- Job: the crest of an overhead track, joining a level rail to a 57° ramp. A 36 kg robot hangs from its lower flange.
- Section, as the neighbours: I, 100 high, 68 wide, web 4.5, flanges 8, root radius 5 mm.
- Path from the level joint: 790 straight, 57° downward at 600 radius on the section's middle, 260 straight.
- Both joints: two 4 mm pins at x ±24, halfway through the lower flange, stand out 12 from the neighbour.
- Level joint: a hanger shoe on the top flange takes M6 bolts at x ±15, 50 before the joint.
- Ramp joint: a strut on the top flange takes one M6 screw at x 0 and two M6 bolts at x ±22, 10 before the joint.
- Guide rollers 69.6 apart run along the lower flange's edges.
- Two tyres pinch the web with 690 N each and need a friction of 0.23, also when wet.
- 120 a year.

The section must match its neighbours, so I start from the same 6063 extrusion and bend it. At 600 radius the flanges strain by 50 / 600 = 8.3 %, too much to ask of the hardened alloy. The length is rolled soft and aged to T6 afterwards.

The lower flange is on the inside and gets squeezed. The form rolls must enclose it, so that it thickens rather than widens; a 68.5 gauge has to pass along it, inside the 69.6 between the guide rollers.

Strength isn't critical. Over the 1,435 level distance between hanger and strut, 353 N gives about 2.5 MPa. Wet grip is, so the bend gets a gritted coat.

The pin holes are 4.2 wide and 14 deep, which lets the joint slide together and close fully. The strut's middle screw is tapped over the web, where the root gives extra depth. The other bolts get plain 6.6 holes.

The part in build123d (millimetres):

```python
"""Rail bend."""

from build123d import *

LEAD_IN = 0.5
RAIL_H = 100
RAIL_W = 68
WEB_T = 4.5
FLANGE_T = 8
RAIL_ROOT = 5
RAIL_JOINT = 565
BEND_START, BEND_R, BEND_ANGLE, BEND_TAIL = -225, 600, 57, 260  # the level straight runs from RAIL_JOINT to BEND_START, 790 in all
DOWEL_D, JOINT_PIN_L, JOINT_PINS = 4, 24, [(x, 0, (FLANGE_T - RAIL_H) / 2) for x in (-24, 24)]  # they keep the running flange flush
STRUT_SCREWS = (-10, 10, 460, 480)
SPLICE_BOLTS = [(x, y) for y in STRUT_SCREWS[:2] for x in (-22, 22)]
SHOE_BOLT = (15, 50)
CLEAR = {2: 2.4, 2.5: 2.9, 3: 3.4, 4: 4.5, 5: 5.5, 6: 6.6, 8: 9, 12: 13}
CORE = {2: 1.6, 2.5: 2.05, 3: 2.5, 4: 3.3, 5: 4.2, 6: 5, 8: 6.8, 16: 14}
UP = Rot(0, 0, 0)
BACK = Rot(-90, 0, 0)


def outline(points, radius=0):
    """A closed outline; a point may carry its own corner radius."""
    with BuildSketch() as sketch:
        with BuildLine():
            Polyline(*[p[:2] for p in points], close=True)
        make_face()
        for p in points:
            if r := (p[2] if len(p) > 2 else radius):
                fillet(sketch.vertices().sort_by_distance((*p[:2], 0))[0], r)
    face = sketch.sketch.face()
    return face if face.normal_at().Z > 0 else -face


def stepped(steps, start=0, lead=LEAD_IN):
    """Half the section of a stepped shaft or bore, from (diameter, where it ends); both ends get the lead-in."""
    points, z = [], start
    for d, end in steps:
        points += [(d / 2, z), (d / 2, end)]
        z = end
    (r0, z0), (r1, z1) = points[0], points[-1]
    ends = [(r0 - lead, z0), (r0, z0 + abs(lead))], [(r1, z1 - abs(lead)), (r1 - lead, z1)]
    return ends[0] + points[1:-1] + ends[1] if lead else points


def turned(outside, bore=None, start=0, lead=LEAD_IN):
    """A round piece about z."""
    if isinstance(bore, (int, float)):
        bore = [(bore, outside[-1][1])]
    inner = stepped(bore, start, -lead) if bore else [(0, start), (0, outside[-1][1])]
    with BuildPart() as piece:
        with BuildSketch(Plane.XZ):
            add(outline(stepped(outside, start, lead) + inner[::-1]))
        revolve(axis=Axis.Z)
    return piece.part


def hole(d, depth, head=0, head_depth=0):
    """The room of a hole that goes down from z = 0, with a counterbore if a head is given."""
    return turned([(d, -head_depth), (head, 0)] if head else [(d, 0)], start=-depth, lead=0)


def at(room, places, way=UP):
    """Copies of a room at these points, opening toward way."""
    return [Pos(*p) * way * room for p in places]


def rail_points():
    a, b, c = RAIL_W / 2, WEB_T / 2, RAIL_H / 2
    half = [(a, -c, 1), (a, FLANGE_T - c, 1), (b, FLANGE_T - c, RAIL_ROOT), (b, c - FLANGE_T, RAIL_ROOT), (a, c - FLANGE_T, 1), (a, c, 1)]
    return half + [(-x, -z, r) for x, z, r in half]


def flange_holes(places, z=RAIL_H / 2):
    return at(hole(CLEAR[6], FLANGE_T), [(x, y, z) for x, y in places])


SHOE_BOLTS = [(x, y) for x in (-SHOE_BOLT[0], SHOE_BOLT[0]) for y in (-SHOE_BOLT[1], SHOE_BOLT[1])]
BEND_RUN = RAIL_JOINT - BEND_START
BEND_END = Pos(0, -BEND_RUN, -BEND_R) * Rot(BEND_ANGLE, 0, 0) * Pos(0, -BEND_TAIL, BEND_R) * Rot(0, 0, 180)  # its y runs on down the ramp


def strut_holes(places):
    """Tapped over the web; they end in its root."""
    return at(turned([(CORE[6], -FLANGE_T), (6, 0)], start=-FLANGE_T - 1.6, lead=0), [(0, y, RAIL_H / 2) for y in places])


pins = at(hole(DOWEL_D + 0.2, JOINT_PIN_L / 2 + 2), JOINT_PINS, BACK)
with BuildPart() as rail:
    with BuildSketch(Plane.XZ.offset(BEND_RUN)) as section:
        add(outline(rail_points()))
    extrude(amount=-BEND_RUN)
    pivot = Axis((0, -BEND_RUN, -BEND_R), (1, 0, 0))
    revolve(section.sketch, pivot, BEND_ANGLE)
    extrude(section.sketch.rotate(pivot, BEND_ANGLE), BEND_TAIL)
    add(flange_holes([p for p in SHOE_BOLTS if p[1] < 0]) + pins, mode=Mode.SUBTRACT)
    add([BEND_END * room for room in pins + strut_holes(STRUT_SCREWS[:1]) + flange_holes(SPLICE_BOLTS[:2])], mode=Mode.SUBTRACT)

result = rail.part
```
